A robot claw grips foam cubes of 20 to 30 mm between two fingers, each made of two equal plates held 3 mm apart by 7 mm round spacers. This is the plate for the finger on the servo, so 6,000 are needed a year. From the servo's axis, with x forwards and y outwards, the other finger's axis is at y = -19.2, and it must follow one to one in the opposite sense. The servo's lever lies between the plates. Its 7.2 mm hub reaches 2.7 mm into the lower one, it has pilot holes 9 and 14 mm out, and it ends at 17 mm. The screw in the servo's shaft is driven from above, after both plates are joined. A soft cap covers both tips, about 55 mm out. The servo stalls at 0.18 N m.

Gear and finger can be one piece if both are flat, so I laser cut them together from 3 mm acrylic. Twelve teeth of module 1.6 give the 19.2 mm pitch diameter that equal gears need at this spacing. If the other finger jams, the full torque crosses the mesh: 0.18 / 0.0096 = 19 N, or about 17 MPa at the tooth roots of both plates when it acts at the teeth's tips. The teeth have 0.5 mm of backlash, as cut edges vary; the other fingertip can wander about 3 mm until it grips.

The 7.5 mm centre hole fits the hub in the lower plate and lets the screwdriver through the upper one. The lever's screw holes point 21° outwards, at the first spacer. That spacer is 22.5 mm out, which leaves 2 mm beyond the lever's end.

The finger bows outwards round the cube, then cranks in to y = -7. The cap hooks behind this last bend.

CAD program (FreeCAD, mm):

```python
"""Driven finger."""

import math

import FreeCAD as App
import Part
from FreeCAD import Vector

T = 3
M3_HOLE = 3.2
M2_HOLE = 2.2
MODULE, TEETH, PRESSURE_ANGLE, BACKLASH = 1.6, 12, 20, 0.5
KNUCKLES = ((21, 8), (37, 8))
KNUCKLE_DS = (9.2, 12)
FINGER_BEND, FINGER_TIP = (49, -7), (55, -7)
FINGER_WS = (6, 6, 4.6, 4)
FINGER_RAKE = math.degrees(math.atan2(KNUCKLES[0][1], KNUCKLES[0][0]))
HORN_HUB_D = 7.2
HORN_SCREW_RS = (9, 14)
HUB_HOLE = HORN_HUB_D + 0.3  # the hub centres its plate, and shares the torque with the screws
SIDES = (-1, 1)
Z = Vector(0, 0, 1)


def polar(radius, degrees):
    a = math.radians(degrees)
    return Vector(radius * math.cos(a), radius * math.sin(a), 0)


def extrude_profile(curves):
    wire = Part.Wire([c.toShape() for c in curves])
    return Part.Face(wire).extrude(Z * T)


def horn_holes():
    """Holes for the hub and screws of a horn that points along +x."""
    hub = Part.makeCylinder(HUB_HOLE / 2, T)
    screws = [Part.makeCylinder(M2_HOLE / 2, T, Vector(r, 0, 0)) for r in HORN_SCREW_RS]
    return [hub, *screws]


def gear(phase):
    """Involute spur gear; each flank is radial up to the base circle, then one arc."""
    pitch_r, alpha = MODULE * TEETH / 2, math.radians(PRESSURE_ANGLE)
    base_r, tip_r, root_r = pitch_r * math.cos(alpha), pitch_r + MODULE, pitch_r - 1.25 * MODULE

    def half_angle(r):
        roll = math.acos(min(base_r / r, 1))
        return math.degrees((math.pi * MODULE - BACKLASH) / (4 * pitch_r) + math.tan(alpha) - alpha - math.tan(roll) + roll)

    curves = []
    for k in range(TEETH):
        at, step = phase + k * 360 / TEETH, 360 / TEETH
        up, down = [[polar(r, at + s * half_angle(r)) for r in (root_r, base_r, (base_r + tip_r) / 2, tip_r)] for s in SIDES]
        curves += [
            Part.LineSegment(up[0], up[1]),
            Part.Arc(up[1], up[2], up[3]),
            Part.LineSegment(up[3], down[3]),
            Part.Arc(down[3], down[2], down[1]),
            Part.LineSegment(down[1], down[0]),
            Part.Arc(*[polar(root_r, at + a) for a in (half_angle(root_r), step / 2, step - half_angle(root_r))]),
        ]
    return extrude_profile(curves)


def slot(a, b, width):
    """Round-ended bar from centre a to centre b."""
    along = (b - a).normalize() * (width / 2)
    side = Vector(-along.y, along.x, 0)
    return extrude_profile([
        Part.LineSegment(a - side, b - side),
        Part.Arc(b - side, b + along, b + side),
        Part.LineSegment(b + side, a + side),
        Part.Arc(a + side, a - along, a - side),
    ])


def finger_lever():
    """The cranked lever with its two bored knuckles."""
    corners = [Vector(x, y, 0) for x, y in ((0, 0), *KNUCKLES, FINGER_BEND, FINGER_TIP)]
    bars = [slot(a, b, width) for a, b, width in zip(corners, corners[1:], FINGER_WS)]
    knuckles, bores = [], []
    for at, d in zip(corners[1:], KNUCKLE_DS):
        # half a turn puts the cylinder's seam inside the lever
        knuckles.append(Part.makeCylinder(d / 2, T, at).rotated(at, Z, 180))
        bores.append(Part.makeCylinder(M3_HOLE / 2, T, at))
    return bars[0].multiFuse(bars[1:] + knuckles).removeSplitter().cut(bores)


finger = gear(0).fuse(finger_lever()).removeSplitter()
finger = finger.cut([hole.rotated(Vector(0, 0, 0), Z, FINGER_RAKE) for hole in horn_holes()])

result = finger.removeSplitter()
Part.show(result)
```
